- Gives fingers a soft, coloured hold on the steel lever that opens the pump line of a vacuum chamber.
- Lever: strip 11 mm wide and 2.5 mm thick, square edged. Measured from its pivot, it runs level to 12 mm, climbs 11 mm at 40°, then runs level again to a round end at 59 mm. The bends have 3 mm inside radius.
- The pivot end, up to the foot of the slope, must stay bare for a nut and stops.
- Up to 30 N sideways from thumb or finger; it must not slide off or twist.
- Resin on the fingers, soapy water, 5 to 50 °C.
- Green, to tell it from a red one.
- One per chamber, 3,000 a year.

A sleeve pushed over a cranked strip would have to pass the bend and could creep off again. TPE is therefore injection moulded straight onto the finished lever. The colour is in the material, so it can't wear away.

The skin follows the lever: it begins 9 mm up the slope, goes round the upper bend and closes over the round end. That bend and the closed end lock it in place, with no holes needed in the steel.

It is 1 mm thick on the flats and edges, making the grip 13 mm wide and 4.5 mm thick. The long sides are fully rounded for the fingers. Over the strip's square corners this leaves about 0.5 mm, the thinnest place and the first to show wear.

CAD program (CadQuery, mm):

```python
"""Pump grip."""

import math
import cadquery as cq

LEVER_Z, LEVER_T, LEVER_W, LEVER_BEND = 19.5, 2.5, 11, 3
GRIP_WALL = 1
PUMP_LEVER = dict(foot=12, angle=40, rise=11, reach=59, bare=9)


def crank(lever):
    """Corners of a lever's middle line, as x and z."""
    z, run = LEVER_Z + LEVER_T / 2, lever["rise"] / math.tan(math.radians(lever["angle"]))
    return [(lever["foot"], z), (lever["foot"] + run, z + lever["rise"]), (lever["reach"] + 1, z + lever["rise"])]


def bent_line(start, knee, end):
    """Middle line from start to end, rounded at the knee."""
    before, after = (knee - start).normalized(), (end - knee).normalized()
    setback = (LEVER_BEND + LEVER_T / 2) * math.tan(before.getAngle(after) / 2)
    p, q = knee - before * setback, knee + after * setback
    return (
        cq.Workplane("XZ")
        .moveTo(start.x, start.z)
        .lineTo(p.x, p.z)
        .tangentArcPoint((q.x, q.z), relative=False)
        .lineTo(end.x, end.z)
    )


def make_lever(lever):
    """The lever from its foot to its tip."""
    foot, knee, tip = (cq.Vector(x, 0, z) for x, z in crank(lever))
    plan = (
        cq.Workplane("XY")
        .center((lever["reach"] - LEVER_W / 2) / 2, 0)
        .slot2D(lever["reach"] + LEVER_W / 2, LEVER_W)
        .extrude(2 * LEVER_Z)
    )
    return (
        cq.Workplane(cq.Plane(foot, xDir=(0, 1, 0), normal=knee - foot))
        .rect(2 * LEVER_W, LEVER_T)
        .sweep(bent_line(foot, knee, tip))
        .intersect(plan)
    )


lever = PUMP_LEVER

foot, knee, _ = (cq.Vector(x, 0, z) for x, z in crank(lever))
slope = (knee - foot).normalized()
start, end = foot + slope * lever["bare"], cq.Vector(lever["reach"] - LEVER_W / 2, 0, knee.z)
width, height = LEVER_W + 2 * GRIP_WALL, LEVER_T + 2 * GRIP_WALL

grip = (
    cq.Workplane(cq.Plane(start, xDir=(0, 1, 0), normal=slope))
    .slot2D(width, height)
    .sweep(bent_line(start, knee, end))
)

# Round end
flat = (width - height) / 2
cap = (
    cq.Workplane("YZ", origin=end.toTuple())
    .moveTo(0, -height / 2)
    .lineTo(-flat, -height / 2)
    .threePointArc((-width / 2, 0), (-flat, height / 2))
    .lineTo(0, height / 2)
    .close()
    .revolve(180, (0, 0, 0), (0, 1, 0))
)

result = grip.union(cap).cut(make_lever(lever))
```
